Please design the pin for the outer joint of a robot thumb. The outer segment grips the inner one from both sides with two aluminium discs, and turns through about 45°.

Measured from the middle of the joint, each disc starts at 8.15 mm, and its outer seat for a screw head or similar is at 9.6 mm. The discs are reamed to 3.97 mm and the pin should turn with them. Between the discs, two bronze bushes in the inner segment run from 6.0 to 8.0 mm on each side, with a bore of 4.01 mm once pressed in. The pin goes in from one side, and nothing may reach past 12 mm. The pull across the joint is about 110 N. Greased, indoors, 2,000 a year.

One straight pin through the whole joint keeps both bushes on the same line, which two stubs would not. It is turned from stainless 303, which cuts and taps cleanly and needs no coating.

A single diameter of 3.985 mm does both jobs. It is 0.015 mm tight in the discs and 0.025 mm free in the bushes, so there is no step to turn and the pin can go in from either side. A 0.2 mm chamfer leads it in.

The press fit alone might creep, so both ends are tapped M2.5, 4.8 mm deep, for screws whose heads hold the discs. The pin is 19.2 mm long and ends level with the 9.6 mm seats.

Each side carries 55 N at about 1.9 mm between bush and disc, so 105 N mm. Even with the thread bored out, that is about 20 MPa.

The part in CadQuery (millimetres):

```python
"""Thumb axle."""

import cadquery as cq

PITCH = {1.6: 0.35, 2: 0.4, 2.5: 0.45, 3: 0.5, 4: 0.7, 7: 0.5}
KNUCKLE_PIN = 4
AXLE_SIZE = -0.015
DISC_SEAT = 9.6


def tap_drill(thread, depth):
    """Diameter and depth of the hole under a thread."""
    return round(thread - PITCH[thread], 2), round(depth + 2 * PITCH[thread], 2)


THUMB_AXLE = (KNUCKLE_PIN + AXLE_SIZE, DISC_SEAT, 2.5, 4.8)


def axle_holes(half, thread, depth):
    core, core_depth = tap_drill(thread, depth)
    section = [
        (0, half),
        (thread / 2, half),
        (thread / 2, half - depth),
        (core / 2, half - depth),
        (core / 2, half - core_depth),
        (0, half - core_depth - 0.3 * core),
    ]
    hole = cq.Workplane("XZ").polyline(section).close().revolve(360, (0, 0), (0, 1))
    return hole, hole.mirror("XY")


def axle(d, half, thread, depth):
    """A pivot pin, pressed into the piece that it turns with and kept by a screw in each end."""
    pin = cq.Workplane("XY").circle(d / 2).extrude(half, both=True).faces("<Z or >Z").edges().chamfer(0.2)
    for hole in axle_holes(half, thread, depth):
        pin = pin.cut(hole)
    return pin


result = axle(*THUMB_AXLE)
```
